An FPV camera hangs between two side plates in a quadcopter's nose. This is the left one, 1,500 a year.

Use x from the frame's centre (nose negative) and height from the bottom plate's upper face.
- Below: M2 screws come up at x = -45.3 and -36.7 and reach 4 mm into this plate.
- Above: the top plate rests at height 25, with an M2 screw at x = -41.7 that reaches 2.7 mm into this one. All three screws lie 12.75 mm from the centre line.
- The camera is 20 mm wide with a soft liner each side; the plate's inner face lies 10.75 mm from the centre line.
- The camera's M2 side screw pivots at x = -37.1, height 13.3, and lets it tilt from 0 to 45 degrees. Some cameras have a second screw 5.8 mm from it, lower down, and tilt about that one instead.

Room: x from -58 to -26, and out to 18 mm from the centre line, where propellers pass. The frame screws pull up to 500 N each, the camera about 1 N in flight. The plate takes the knocks in a nose-first crash.

Three M2 screws enter this plate through its edges. A laminate would split there, so it is milled from 7075 aluminium, 4 mm thick, with the screws in mid-thickness, and anodised.

Full thickness stays only where it works: the feet, the brow and the front guard. The middle is pocketed to a 2 mm web with a large window.

The feet are tapped 4.6 mm deep. The brow is only 5.8 mm high, so it is drilled 4.5 mm and tapped 3.8 mm, which keeps the drill's point out of the pocket.

The camera's screw sits at the upper end of a 2.2 mm arc slot of 5.8 mm radius. A hole at the arc's centre takes the second screw where there is one. The camera then swings through the arc's 43 degrees, and the upper screw's 0.2 mm of play in the slot adds the last 2 (0.2 / 5.8 rad).

The front edge bulges to x = -54.6 as a guard, lightened by a long slot. Inside it is a relief 1.5 mm deep. Outer edges have a 0.3 mm chamfer.

The model, in build123d:

```python
"""Left camera plate: x from the frame's centre, y up from the bottom plate's upper face, z outward from this plate's inner face."""

from build123d import *

PLATE = 2  # thickness of the frame's bottom, middle and top plates
ARM = 4
STANDOFF_H = 19
BELLY = 1.65  # screw heads and bumpers under the bottom plate
Z_BOTTOM = BELLY
Z_ARM = Z_BOTTOM + PLATE
Z_MIDDLE = Z_ARM + ARM
Z_DECK = Z_MIDDLE + PLATE
Z_TOP = Z_DECK + STANDOFF_H
M2 = 2
M2_CORE = 1.6
M2_CLEAR = 2.2
CAGE_TOP_X = -41.7
CAGE_FEET_X = (-45.3, -36.7)
CAGE = 4
CAGE_WEB = 2
CAGE_H = Z_TOP - Z_ARM
CAGE_CHAMFER = 0.3
TOE_X, GUARD_X, GUARD_LOW, HEEL_X, NAPE_X = -49.8, -54.6, 6.6, -34.4, -39.2
FOOT_H, BROW_H = 6.2, 19.2
CAGE_OUTLINE = [(TOE_X, 0, 0.5), (HEEL_X, 0, 0.5), (HEEL_X, 5.6, 1.2), (-30.4, 10.2, 1.2), (-30.4, 12.2, 1.2), (NAPE_X, 20.8, 1.2),
                (NAPE_X, CAGE_H, 0.5), (-46.7, CAGE_H, 1), (GUARD_X, 14.2, 3), (GUARD_X, GUARD_LOW, 3)]
GUARD_SLOT = [(-45.3, 19.5, 1.1), (-47.3, 20.9, 1.1), (-52.5, 13.7, 2), (-52.5, 7.3, 2), (-48.9, 2.2, 1.1), (-47, 3.7, 1.1), (-50.1, 8.1, 1), (-50.1, 12.8, 1)]
CAGE_RECESS = [(-43.6, BROW_H, 1.5), (-48.6, 12.3, 1.5), (-48.6, 8.6, 1.5), (-47, FOOT_H, 1.5), (-42.9, FOOT_H, 1), (-42.9, -2, 1.5),
               (-39, -2, 1.5), (-39, FOOT_H, 1.2), (-34.8, FOOT_H, 1.2), (-32.6, 4.4, 1.1), (-27.4, 11.4, 1.5), (-35, BROW_H, 1.5)]
CAGE_WINDOW = [(-39.4, 18.2, 1.8), (-48.2, 13.1, 1.8), (-48.2, 7.6, 2), (-43.2, 7.6, 3), (-38.3, 11.3, 1.4), (-39.4, 13.3, 1)]
LENS_RELIEF = [(-56, 10.2, 1.1), (-51.2, 10.2, 1.1), (-51.2, 13.3, 1.1), (-45, 21.7, 1.1), (-47.4, 27.2, 1.1), (-56, 15.6, 1.1)]
LENS_RELIEF_DEPTH = 1.5
LOW_HOLE = (-39.4, 8)
TILT_R, TILT_FROM, TILT_ARC, TILT_SLOT = 5.8, 24, 43, 2.2
CAGE_THREAD, CAGE_DRILL = 4.6, 5.2  # in the feet
BROW_THREAD, BROW_DRILL = 3.8, 4.5  # the drill's point stays clear of the recess under the brow


def outline(corners):
    """A face through corners (x, y, radius)."""
    with BuildSketch() as sketch:
        Polygon(*[c[:2] for c in corners], align=None)
        for x, y, radius in corners:
            if radius:
                fillet(sketch.vertices().sort_by_distance((x, y, 0))[0], radius)
    face = sketch.face()
    return face if face.normal_at().Z > 0 else -face


def outlines(shapes):
    return [outline(corners) for corners in shapes]


def tilt_slot():
    with BuildSketch() as sketch:
        SlotArc(CenterArc(LOW_HOLE, TILT_R, TILT_FROM, TILT_ARC, mode=Mode.PRIVATE), TILT_SLOT)
    return sketch.face()


with BuildPart() as plate:
    extrude(outline(CAGE_OUTLINE), CAGE)
    extrude(outline(CAGE_RECESS).moved(Pos(Z=CAGE_WEB)), CAGE, mode=Mode.SUBTRACT)
    extrude(outline(LENS_RELIEF), LENS_RELIEF_DEPTH, mode=Mode.SUBTRACT)
    extrude(outlines([GUARD_SLOT, CAGE_WINDOW]), CAGE, mode=Mode.SUBTRACT)
    chamfer(plate.faces().group_by(Axis.Z)[-1].edges(), CAGE_CHAMFER)
    extrude(tilt_slot(), CAGE, both=True, mode=Mode.SUBTRACT)
    with Locations(LOW_HOLE):
        Hole(M2_CLEAR / 2)
    # M2 threads in the brow and both feet
    with Locations(Plane((CAGE_TOP_X, CAGE_H, CAGE / 2), z_dir=(0, 1, 0))):
        Hole(M2 / 2, BROW_THREAD)
        Hole(M2_CORE / 2, BROW_DRILL)
    with Locations(*[Plane((x, 0, CAGE / 2), z_dir=(0, -1, 0)) for x in CAGE_FEET_X]):
        Hole(M2 / 2, CAGE_THREAD)
        Hole(M2_CORE / 2, CAGE_DRILL)

result = plate.part
```
